This is the frame of a suction pool cleaner's head. It leads water from the floor into a pulsing soft tube and carries the hose pipe. Datum: floor and vertical centre line. The pipe axis crosses that line 42 mm up and rises 45° rearward; stations run along it.

- Base plate (the foot): top at 38.5 mm, 97 mm opening, locating lip of 108.7 mm bore, 6.3 mm key gap at the rear.
- Soft tube (the diaphragm): 42.8 mm flange bears upward at station 24, with a lug under each side; 39.6 mm sealing ribs at 27 to 34; spreads to 47 mm near station 87.
- Locator: 53.4 mm, seated at 185; its 51.1 mm skirt hangs 4.5 mm below and must not turn.
- Thread sleeve: 59.4 mm, bonded from 204 to 218.
- Hood: its flange opening is 129 mm wide, 50 mm up; its arch, open behind, crowns at 231 mm.

Loads: 0.3 bar suction; 100 N sideways at station 462. Chlorine, sun. 30,000 a year.

One moulding keeps bowl, neck, chamber and collar in line. I choose ASA for sun and pool water, with 2.5 mm chamber walls. The inlet bowl narrows to the neck and its core leaves downward; the chamber's core leaves upward, so every bore above the mouth widens that way: 38.8 mm in the neck, 49.4 mm where the chamber starts, 53.9 mm at the locator's seat, 59.7 mm at the collar's end. The tube has room to spread to 47 mm.

Two ribs in the chamber key the locator and stop below its seat, which stays unbroken. Two small marks beside the mouth show how the tube should sit.

The sideways pull puts 100 N × 432 mm on the neck, about 11 MPa if the neck carried it alone. An I-section loop under the chamber and a strap from the collar, bonded in the hood's arch, share it. The bridge at the hood's crown stops 0.5 mm short of the hood, so I count on no help from it. A deck fills the hood's flange opening, and the same strap closes the back of the arch.

CAD program (CadQuery, mm):

```python
"""Main body."""

import math
import cadquery as cq

AXIS_HEIGHT, AXIS_TILT = 42, 45
AXIS = cq.Vector(0, math.cos(math.radians(AXIS_TILT)), math.sin(math.radians(AXIS_TILT)))
PIPE = cq.Plane((0, 0, AXIS_HEIGHT), (1, 0, 0), AXIS)
AT_NECK, AT_CHAMBER, AT_COLLAR, AT_RIM = 36, 62, 186, 218
AT_MOUTH = 24
AT_SEAT = 185
WALL = 2.5
BOND = 0.15  # bond line to the hood and the thread sleeve
DRAFT = math.tan(math.radians(0.6))  # long cores and faces along the pull
HOOD_ROWS = [
    (-93, 31, 0, 88.5, 96, 104, 2), (-92.5, 36, 0, 88, 95.5, 104, 2), (-90, 41.5, 0, 86.5, 93, 103, 2),
    (-85, 46.5, 0, 83, 88, 101, 2), (-77.5, 50.5, 0, 76.5, 80, 94, 2), (-69, 54.5, 0, 67.5, 69, 74, 2.1),
    (-61, 59.5, 0, 59.5, 61, 55, 2.3), (-55.5, 66, 0, 54, 57, 42, 2.65), (-52, 75, 1, 49.5, 55, 34, 3.05),
    (-50, 87, 4, 44.5, 54, 29, 3.3), (-47, 103, 10, 39.5, 53, 26, 3.4), (-41.5, 122, 17, 34.5, 50, 24, 3.5),
    (-33, 142, 25, 30.5, 47, 24, 3.65), (-21.5, 162, 34, 27.5, 44, 24, 3.8), (-7.5, 180, 43, 25.5, 42, 24, 4.1),
    (9.5, 196, 52, 25, 40, 24, 4.3), (29, 209.5, 60, 25.5, 37, 24, 4.5), (51, 220, 68, 26.5, 34, 24, 4.6),
    (72, 226.5, 76, 28, 32, 24, 4.8), (90, 230, 84, 29.5, 30, 24, 5), (103, 231, 89, 30.5, 30, 24, 5),
    (112, 229.5, 90, 31, 28.5, 23.5, 5), (118, 226, 90, 30.5, 25, 22.5, 5), (121, 221.5, 90, 29, 21, 20, 5),
    (122, 217, 90, 26.5, 17, 17, 5)]
HOOD_TAPER = 0.06  # each section widens toward the rear, which gives the cheeks their draft
HOOD_RIM, HOOD_HEEL = 35, 80  # lower edge, and the rear ends of the horseshoe
HORSESHOE = [(44, -8), (59, 3), (64.5, 18), (61, 42), (51, 64), (41, 83)]  # inner edge of the flange at the deck's height
SHUT_OFF = math.tan(math.radians(3))
NECK_R, CHAMBER_R, COLLAR_R = 22.5, 27.2, 31.5
NECK_BORE_R, SEAT_R = 19.4, 26.95  # seats of the diaphragm and the locator
MARK_SIZE = (1.6, 1.6, 0.8)  # two marks beside the chamber's mouth, which the diaphragm's lugs point to
KEY_WIDTH, KEY_HEIGHT = 1.8, 1.3  # two ribs in the chamber, which end under the locator's seat
BOWL_R = 24.5
FOOT_BORE_R = 48.5
FLOOR_TOP = 38.5
BOWL_RIM_R, BOWL_LIP, BOWL_KEY = 54.2, 1.4, 6  # the bowl's rim sits in a lip on the foot, clocked by a key
BOWL_SHOULDER = (35, 46.5)  # radius and height of the cone that fills the hollow behind the neck
DECK_Z, DECK_THICK = 50.5, 3.2
DECK_RISE = [(0.5, 8.9), (4, 7.2), (8, 5.9), (20, 3.5), (36, 2.1), (56, 0.8), (70, 0.1)]  # y and lift: the deck climbs with the hood's edge
INNER_STRAP = [(0.5, 50, 66), (1.5, 75, 55), (3, 100, 45), (8, 129, 36), (21.5, 157, 30), (42.5, 181, 28), (65, 196, 30), (84, 202.5, 24),
               (97, 200, 22.5), (107.5, 192, 24), (118, 181.5, 29.5), (128.5, 171, 32), (139, 160.5, 30.5), (147.5, 150.5, 26.5),
               (152, 137, 23.5), (147.5, 119.5, 21), (133, 100.5, 19), (109, 79.5, 18), (84, 62.5, 17), (62, 51.2, 17)]
OUTER_STRAP = [(166, 180, 22), (177.5, 165, 23), (183, 144, 19), (179, 123, 12), (164, 101, 7), (139, 79, 5.5), (112, 63, 5.5), (91, 54.5, 5.5), (73, 50.5, 5.5)]
BRIDGE = [(135, 211, 16), (130.5, 217, 16), (124, 223.5, 16)]
STRAP_EDGE, STRAP_THICK = 2.2, 3.6
BRIDGE_WEB = [(95, 201), (108, 191), (133, 213), (124, 223), (122.5, 222), (122.5, 212), (118, 206), (100, 205)]
HEEL_WEB = [(63, 50.5), (86, 63), (95, 57), (75, 50.5)]
WEB_LUGS = [(164, 135, -45), (131, 84, 15)]  # y, z, slope of the two lugs on each side of the loop's web
LUG_SIZE = (14, 5, 1.2)
SEAM_SIZE = (0.9, 0.4)  # a seam crosses the web through each lug
COLLAR_LUG_AT, COLLAR_LUG_ANGLE, DECK_LUG = 192, 35, (21, 60)
DIAPHRAGM_R = 21.4
SLEEVE_R = 29.7
AT_SLEEVE = 204
HEEL = HOOD_HEEL + 1.5
FAR = 300


def polar(radius, angle):
    return radius * math.cos(math.radians(angle)), radius * math.sin(math.radians(angle))


def smooth(rows, steps=2):
    """More rows, on a curve through the given ones."""
    rows = [[2 * a - b for a, b in zip(rows[0], rows[1])], *rows, [2 * a - b for a, b in zip(rows[-1], rows[-2])]]
    return [[b + t * (c - a + t * (2 * a - 5 * b + 4 * c - d + t * (3 * (b - c) + d - a))) / 2 for a, b, c, d in zip(*rows[k:k + 4])]
            for k in range(len(rows) - 3) for t in (i / steps for i in range(steps))] + [list(rows[-2])]


def turned(outline, plane=cq.Plane.XY()):
    """A solid of revolution about the plane's normal. Corners are (radius, height) or (radius, height, fillet)."""
    section = cq.Sketch().polygon([c[:2] for c in [*outline, outline[0]]])
    for r, z, radius in (c for c in outline if len(c) > 2):
        section = section.vertices(cq.selectors.NearestToPointSelector((r, z, 0))).fillet(radius).reset()
    upright = cq.Plane(plane.origin, plane.xDir, -plane.yDir)
    return cq.Workplane(upright).placeSketch(section).revolve(360, (0, 0, 0), (0, 1, 0))


def across(*runs, x=(-FAR, FAR)):
    """A side outline drawn along x. Each run of (y, z) is a curve, or a corner if it has one point; lines join them."""
    side = cq.Workplane("YZ", origin=(x[0], 0, 0)).moveTo(*runs[0][0])
    for k, run in enumerate(runs):
        if k > 0:
            side = side.lineTo(*run[0])
        if len(run) > 1:
            side = side.spline(run[1:], includeCurrent=True)
    return side.close().extrude(x[1] - x[0])


def deck(half=95):
    """A plate that rises toward the arch, and thins from the middle to both sides, for draft."""
    sections = []
    for x in (-half, 0, half):
        h = DECK_THICK / 2 - abs(x) * DRAFT
        top, under = ([cq.Vector(x, y, DECK_Z + lift + side * h) for y, lift in [*DECK_RISE, (HEEL, 0)]] for side in (1, -1))
        sections.append(cq.Wire.assembleEdges([
            cq.Edge.makeSpline(top, parameters=[p.y for p in top]), cq.Edge.makeLine(top[-1], under[-1]),
            cq.Edge.makeSpline(under, parameters=[p.y for p in under]), cq.Edge.makeLine(under[0], top[0])]))
    return cq.Workplane(obj=cq.Solid.makeLoft(sections, True))


def strap(rows):
    """A band along a path in the middle plane: thickest in the middle, with round edges."""
    sections = []
    for k, (y, z, half) in enumerate(rows):
        a, b = rows[max(k - 1, 0)], rows[min(k + 1, len(rows) - 1)]
        at = cq.Plane((0, y, z), (1, 0, 0), (0, b[0] - a[0], b[1] - a[1])).toWorldCoords
        mid, edge, edges = STRAP_THICK / 2, STRAP_EDGE / 2, []
        for s in (1, -1):
            start, end = at((s * (half - edge), s * edge)), at((s * (half - edge), -s * edge))
            edges += [cq.Edge.makeLine(at((0, s * mid)), start), cq.Edge.makeThreePointArc(start, at((s * half, 0)), end),
                      cq.Edge.makeLine(end, at((0, -s * mid)))]
        sections.append(cq.Wire.assembleEdges(edges))
    return cq.Workplane(obj=cq.Solid.makeLoft(sections))


def hood_section(y, z, tilt, half, front, back, full, count=22):
    """Evenly spaced points round one section of the hood, from the right of its back to the left."""
    fine = []
    for k in range(361):
        c, s = math.cos(math.radians(k / 2)), math.sin(math.radians(k / 2))
        depth = back if c > 0 else front
        along = math.copysign(abs(c) ** (2 / (2 + (full - 2) * max(depth / half, 1) ** 1.5)), c)
        fine.append(cq.Vector(half * abs(s) ** (2 / full) * (1 + HOOD_TAPER * along * depth / front), along * depth + front, 0))
    run = [0]
    for a, b in zip(fine, fine[1:]):
        run.append(run[-1] + (b - a).Length)
    side = []
    for k in range(1, count):
        s = run[-1] * k / count
        i = max(j for j, length in enumerate(run) if length <= s)
        side.append(fine[i] + (fine[i + 1] - fine[i]) * ((s - run[i]) / (run[i + 1] - run[i])))
    ring = [*((p.x, p.y) for p in side), (0, 0), *((-p.x, p.y) for p in side[::-1])]
    dy, dz = polar(1, -tilt)
    return [cq.Vector(x, y + v * dy, z + v * dz) for x, v in ring]


def skin(inset=0.0):
    """The hood's outer body, or that body made smaller by inset all round."""
    rows = smooth(HOOD_ROWS)
    grid, sections = [hood_section(*row) for row in rows], []
    for k, ring in enumerate(grid):
        below, above, up = grid[max(k - 1, 0)], grid[min(k + 1, len(grid) - 1)], cq.Vector(0, *polar(1, 90 - rows[k][2]))
        normals = [(ring[i + 1] - ring[i - 1]).cross(below[i] - above[i]).normalized() for i in range(1, len(ring) - 1)]
        rise = normals[len(normals) // 2].dot(up)
        points = [p - (up * rise + (n - up * n.dot(up)) * ((1 - rise * abs(n.dot(up))) / max(1 - n.dot(up) ** 2, 0.08))) * inset
                  for p, n in zip(ring[1:], normals)]
        sections.append(cq.Wire.assembleEdges([
            cq.Edge.makeSpline(points, parameters=[float(i) for i in range(len(points))]), cq.Edge.makeLine(points[-1], points[0])]))
    return cq.Workplane(obj=cq.Solid.makeLoft(sections))


def horseshoe(gap=0.0):
    """The opening in the hood's flange, carried up with draft."""
    levels = []
    for z in (HOOD_RIM - 10, 240):
        right = [cq.Vector(x - gap - (z - DECK_Z) * SHUT_OFF, y, z) for x, y in HORSESHOE]
        left = [cq.Vector(-p.x, p.y, z) for p in right[::-1]]
        corners = [right[-1], cq.Vector(right[-1].x, FAR, z), cq.Vector(left[0].x, FAR, z), left[0]]
        levels.append(cq.Wire.assembleEdges([
            cq.Edge.makeSpline(right), *(cq.Edge.makeLine(a, b) for a, b in zip(corners, corners[1:])),
            cq.Edge.makeSpline(left), cq.Edge.makeLine(left[-1], right[0])]))
    return cq.Workplane(obj=cq.Solid.makeLoft(levels, True))


def funnel(wall):
    """The inlet bowl, from the foot's ring to the chamber's mouth."""
    foot = cq.Plane((0, 0, FLOOR_TOP + 0.8 * wall), (0, 1, 0), (0, 0, 1))
    mouth = cq.Plane(PIPE.toWorldCoords((0, 0, AT_MOUTH + wall)), PIPE.yDir, AXIS)
    rings = [cq.Workplane(foot).circle(FOOT_BORE_R + 0.8 * wall).val(), cq.Workplane(mouth).circle(BOWL_R + 1.1 * wall).val()]
    return cq.Workplane(obj=cq.Solid.makeLoft(rings, True))


def bowl_core():
    """The inlet bowl, with the two marks on its shoulder"""
    shoulder = cq.Plane(PIPE.toWorldCoords((0, 0, AT_MOUTH)), PIPE.xDir, -AXIS)
    marks = (
        cq.Workplane(shoulder)
        .polarArray((DIAPHRAGM_R + BOWL_R) / 2 + 0.2, 0, 360, 2)
        .rect(*MARK_SIZE[:2])
        .extrude(MARK_SIZE[2], taper=10)
    )
    return funnel(0).cut(marks)


def chamber_core(beyond=1.0):
    """The chamber, its two keys, the locator's seat, and the socket of the thread sleeve"""
    bore, socket, floor = CHAMBER_R - WALL, SLEEVE_R + BOND, AT_SLEEVE - 0.8
    core = turned([(0, AT_MOUTH), (NECK_BORE_R, AT_MOUTH), (NECK_BORE_R + (AT_NECK - AT_MOUTH) * DRAFT, AT_NECK + 1), (bore, AT_CHAMBER),
                   (bore + (AT_SEAT - AT_CHAMBER) * DRAFT * 0.9, AT_SEAT), (SEAT_R, AT_SEAT), (SEAT_R + 0.2, floor - 0.5), (SEAT_R + 0.7, floor),
                   (socket - (AT_RIM - floor) * DRAFT, floor, 0.4), (socket, AT_RIM), (socket, AT_RIM + beyond), (0, AT_RIM + beyond)])
    sections = []
    for station in (AT_CHAMBER - 10, AT_SEAT - 0.6):
        near = bore + (station - AT_CHAMBER) * DRAFT * 0.9 - KEY_HEIGHT
        width = KEY_WIDTH + 2 * (AT_SEAT - station) * DRAFT * 0.9
        sections.append(cq.Workplane("XY", origin=(near + 2, 0, station)).rect(4, width).val())
    key = cq.Workplane(obj=cq.Solid.makeLoft(sections, True))
    for angle in (90, 270):
        core = core.cut(key.rotate((0, 0, 0), (0, 0, 1), angle))
    return cq.Workplane(obj=core.val().moved(PIPE.location))


def inlet():
    """The bowl's outside with its rim, and the deck that fills the hood's horseshoe."""
    solid = turned([(0, FLOOR_TOP), (BOWL_RIM_R, FLOOR_TOP), (BOWL_RIM_R, FLOOR_TOP + 1.6), (FOOT_BORE_R + 1, FLOOR_TOP + WALL),
                    BOWL_SHOULDER, (0, BOWL_SHOULDER[1])])
    key = cq.Workplane("XY", origin=(0, BOWL_RIM_R, FLOOR_TOP)).box(BOWL_KEY, 3.4, BOWL_LIP, centered=(True, True, False))
    cheeks = across([(-5, DECK_Z)], [(-5, 65)], [(1.6, 65)], [(1.4, DECK_Z)], x=(-70, 70)).cut(skin(WALL + 2 * BOND))
    stop = (  # stop at the foot of the loop
        cq.Workplane("YZ", origin=(0, DECK_LUG[1], DECK_Z))
        .polyline([(-4, 0), (4, 0), (0, math.sqrt(7 ** 2 - 4 ** 2))])
        .close()
        .extrude(DECK_LUG[0], both=True, taper=1)
    )
    return (
        solid.union(key)
        .union(funnel(WALL))
        .union(deck().intersect(horseshoe(2 * BOND)).cut(cheeks))
        .union(stop)
    )


def chamber():
    """The tube round the diaphragm and its collar, with the webs of the rear loop and of the bridge to the hood."""
    outer = CHAMBER_R + (AT_COLLAR - AT_CHAMBER) * DRAFT * 0.9
    loop = [r[:2] for r in OUTER_STRAP[:-1]], [r[:2] for r in INNER_STRAP[-2:-9:-1]]
    solid = turned([(0, AT_MOUTH + 1), (NECK_R, AT_MOUTH + 1), (NECK_R, AT_NECK, 3), (CHAMBER_R, AT_CHAMBER, 3), (outer, AT_COLLAR - 4), (outer + 1.6, AT_COLLAR - 4),
                    (outer + 1.6, AT_COLLAR), (COLLAR_R, AT_COLLAR + 1.5, 2), (COLLAR_R, AT_RIM, 0.5), (0, AT_RIM)], PIPE)
    solid = (
        solid.union(across(*loop, x=(-WALL / 2, WALL / 2)))
        .union(across(*[[p] for p in BRIDGE_WEB], x=(-WALL / 2, WALL / 2)))
        .union(across(*[[p] for p in HEEL_WEB], x=(-WALL / 2, WALL / 2)))
    )
    for y, z, slope in WEB_LUGS:  # lugs on the web
        lug = cq.Workplane("XY").box(WALL + 2 * LUG_SIZE[2], *LUG_SIZE[:2]).edges("|X").fillet(1)
        solid = solid.union(lug.rotate((0, 0, 0), (1, 0, 0), slope).translate((0, y, z)))
    for y, z, slope in WEB_LUGS:  # seams across the web
        seam = cq.Workplane("XY").box(WALL + 2 * SEAM_SIZE[1], 5 * LUG_SIZE[0], SEAM_SIZE[0])
        solid = solid.union(seam.rotate((0, 0, 0), (1, 0, 0), slope).translate((0, y, z)).intersect(across(*loop)))
    side, rear = polar(COLLAR_R, COLLAR_LUG_ANGLE)
    lug = cq.Workplane("XY").box(2 * (side + 2), 7, 3)  # lug on each side of the collar
    return solid.union(lug.rotate((0, 0, 0), (1, 0, 0), -AXIS_TILT).translate(PIPE.toWorldCoords((0, rear, COLLAR_LUG_AT))))


def window_strap():
    """The strap round the window; in the arch it closes the back of the hood and is bonded between the cheeks."""
    arch = across([(-20, 40)], [(-20, 230)], [(86, 230)], [(86, 190)], [(20, 55)], [(20, 40)], x=(-80, 80))
    return strap(INNER_STRAP).cut(arch.cut(skin(WALL + BOND)))


def body_blank():
    """The main body before its cores are taken out."""
    straps = window_strap().add(strap(OUTER_STRAP)).add(strap(BRIDGE))
    return inlet().union(chamber()).union(straps)


result = body_blank().cut(bowl_core()).cut(chamber_core())
```
